Four uprights carry the upper frame of a 17 kg indoor robot, and we build 24 of them a year. Each stands on the chassis plate, where an M5 screw comes up from below and reaches 11 mm in, and bears a 20 mm wide rail whose underside is 135 mm above the plate; another M5 screw comes down through the rail on the same axis, also 11 mm deep. Brackets for ball guides are fixed to the outer faces of the front pair, with M4 screws 21 and 43 mm above the plate, and a latch to the inner face of one rear upright, at 100 and 122 mm. These heights must stay adjustable at assembly. People lift the robot by its rails, so two uprights may have to hold its whole weight.

Adjustable brackets on two different faces decide this part. A solid bar would need cross holes for each place, and new ones after every change. Slotted 20 x 20 profile in 6063 takes M4 slot nuts at any height on all four sides, and one piece serves all four corners.

It is sawn to 135 mm. The profile's 4.2 mm core is already the right size to tap M5, so the ends need no drilling. The threads run 14 mm deep, which leaves 3 mm beyond the screws' tips.

Half the robot's weight is 83 N, little for an M5 thread engaged over 11 mm. The profile is as wide as the rail, so their faces lie flush and a bracket can cross the joint. Black anodising follows the tapping.

The model, in FreeCAD:

```python
"""Post."""

import FreeCAD as App
import Part
from FreeCAD import Vector

PROFILE, PROFILE_CORE, PROFILE_FLOOR = 20, 4.2, 3.9  # 20 x 20, slot 6
PROFILE_SLOT = [(3.1, 10), (3.1, 8.2), (5.5, 8.2), (5.5, 6.6), (2.8, PROFILE_FLOOR)]
POST_L = 135
POST_THREAD = 14

post = Part.makeBox(PROFILE, PROFILE, POST_L, Vector(-PROFILE / 2, -PROFILE / 2, 0))
post = post.makeFillet(1.5, [e for e in post.Edges if abs(e.Length - POST_L) < 1e-6])

points = [Vector(-x, y, 0) for x, y in PROFILE_SLOT] + [Vector(x, y, 0) for x, y in PROFILE_SLOT[::-1]]
slot = Part.Face(Part.makePolygon(points + points[:1])).extrude(Vector(0, 0, POST_L))
for angle in (0, 90, 180, 270):
    post = post.cut(slot.rotated(Vector(0, 0, 0), Vector(0, 0, 1), angle))

post = post.cut(Part.makeCylinder(PROFILE_CORE / 2, POST_L))
for z in (0, POST_L - POST_THREAD):
    post = post.cut(Part.makeCylinder(5 / 2, POST_THREAD, Vector(0, 0, z)))

result = post
Part.show(result)
```
